A busbar tee is open underneath and rests there on its hangers; this cover closes it. Heights are measured down from the bars' centre line, widths from the centre plane, lengths from the middle.
- Land on the inner edges of two side flanges, 87 mm out at 71 mm height. The hanger face is flat, 180 mm wide, at 74 mm.
- Each flange has a bead inside, from 59 to 67 mm height. Its face leans 4 degrees, from 83.4 mm out at 59 to 84 at 67. A gasket on it is squeezed to 4 mm.
- The rear flange has 5 mm holes at 63 mm height, at ±80 and ±240 mm.
- End flush with sponge bulkheads at ±292 mm. Rigid fences behind them start at ±276 mm and reach 68 mm height.
- Inside, the tee's ties reach 76.5 mm out and 60 mm height, and the spacer blocks that carry the fences 77 mm out and 58 mm height.
- Removable only with a tool, from behind; nothing shows in front.
- Tee and riser press down with 960 N (32 kg x 9.81 + 650).
- IP54, indoors, 35 °C. Make 500 a year.

Only the rear flange may show a fastener, so the front edge has to hold itself. I give it a hook that reaches 2.5 mm under the front bead. The rear edge has a leg, tapped for four M4 screws. That leg is 6.2 mm thick at the screws, which gives about 1.5 diameters of thread.

Hook, plate and leg run lengthwise, so the cover is an aluminium 6063-T6 extrusion, sawn to 584 mm. The die's scatter in width would spoil the fit between two beads. The rear leg is therefore extruded with stock and milled to size from the hook, at the bead's 4 degree lean.

The plate is 3 mm thick and lies on both flanges, so the 960 N passes straight from flange to hanger. Both legs are cut back 18 mm at each end, 2 mm clear of the fences; only the flat plate crosses the bulkheads. Two fine lines run along the outside.

The model, in build123d:

```python
"""Bottom cover, drawn upside down: z is the height down from the bars' centre line, and the front is at -y."""

from math import radians, tan
from build123d import *

HALF_WIDTH = 90
HALF_HEIGHT = 71
WALL = 3
DIE_RADIUS = 0.4
FLANGE_IN = HALF_WIDTH - WALL
BEAD = 3  # a rib inside each flange, which carries a gasket and holds a cover's leg
BEAD_UNDER = 59
BEAD_TOP = 67
BEAD_LEAN = 4  # degrees, of its face: the cover's rear leg swings clear of it
COVER_UNDER = HALF_HEIGHT
COVER_TOP = COVER_UNDER + WALL
LEG_IN, LEG_OUT = 80.3, 82.3  # the front leg, 1.1 clear of the bead
HOOK_OUT = 85.9  # as clear of the flange
HOOK_TOP = 58.2  # flat, so it holds as low at any width: 0.8 under the bead before painting and 0.5 after
HOOK_SOLE = 56
HOOK_HEEL = 1.5  # a bevel, which swings past ties and blocks
BOSS_IN = 77.5  # the rear leg is thick enough for 1.5 diameters of thread
BOSS_BEVEL = 1  # leads it past the gasket
LINE_Y = 26
LINE_WIDTH = 1.4
LINE_DEPTH = 0.5
MAIN_COVER_END = 292
SCREW_Z = (BEAD_UNDER + BEAD_TOP) / 2
LONG_SCREWS = (-240, -80, 80, 240)
SEAL_THICK = 12  # sponge, too thick to buckle
FENCE_THICK = 4
LEG_GAP = 2  # to the fence
CUT_BACK = SEAL_THICK + FENCE_THICK + LEG_GAP
SCREW_D = 4


def both_sides(half):
    """A closed outline from its half at +y."""
    return [*half, *[(-y, z) for y, z in reversed(half)]]


def bead_face(z):
    """Where the bead's leaning face lies at this height."""
    return FLANGE_IN - BEAD - (BEAD_TOP - z) * tan(radians(BEAD_LEAN))


def rear_leg():
    bevel = BEAD_UNDER + BOSS_BEVEL
    return [(BOSS_IN, COVER_UNDER), (BOSS_IN, BEAD_UNDER), (bead_face(BEAD_UNDER) - BOSS_BEVEL, BEAD_UNDER),
            (bead_face(bevel), bevel), (bead_face(COVER_UNDER), COVER_UNDER)]


def cover_outline(boss):
    plate = both_sides([(HALF_WIDTH, COVER_UNDER), (HALF_WIDTH, COVER_TOP), (LINE_Y + LINE_WIDTH / 2, COVER_TOP),
                        (LINE_Y, COVER_TOP - LINE_DEPTH), (LINE_Y - LINE_WIDTH / 2, COVER_TOP)])
    hook = [(-LEG_OUT, COVER_UNDER), (-LEG_OUT, HOOK_TOP), (-HOOK_OUT, HOOK_TOP), (-HOOK_OUT, HOOK_SOLE),
            (-LEG_IN - HOOK_HEEL, HOOK_SOLE), (-LEG_IN, HOOK_SOLE + HOOK_HEEL), (-LEG_IN, COVER_UNDER)]
    return boss + plate + hook


def die(outline):
    """An extrusion's section, its corners rounded."""
    with BuildSketch(mode=Mode.PRIVATE) as section:
        Polygon(*outline, align=None)
        fillet(section.vertices(), DIE_RADIUS)
    return section.sketch


def profile(section, start, end):
    """A sawn length of an aluminium extrusion, along x."""
    with BuildPart(mode=Mode.PRIVATE) as length:
        extrude(Plane.YZ.offset(start) * section, end - start, dir=(1, 0, 0))
    return length.part


length = 2 * MAIN_COVER_END
screws = LONG_SCREWS

with BuildPart() as lid:
    add(profile(die(cover_outline(rear_leg())), -length / 2, length / 2))
    with BuildSketch(Plane.XY.offset(COVER_UNDER)):
        with GridLocations(length, 0, 2, 1):
            Rectangle(2 * CUT_BACK, 2 * FLANGE_IN)
    extrude(amount=HOOK_SOLE - COVER_UNDER, mode=Mode.SUBTRACT)
    with BuildSketch(Plane.XZ):
        with Locations(*[(x, SCREW_Z) for x in screws]):
            Circle(SCREW_D / 2)
    extrude(amount=-HALF_WIDTH, mode=Mode.SUBTRACT)

result = lid.part
```
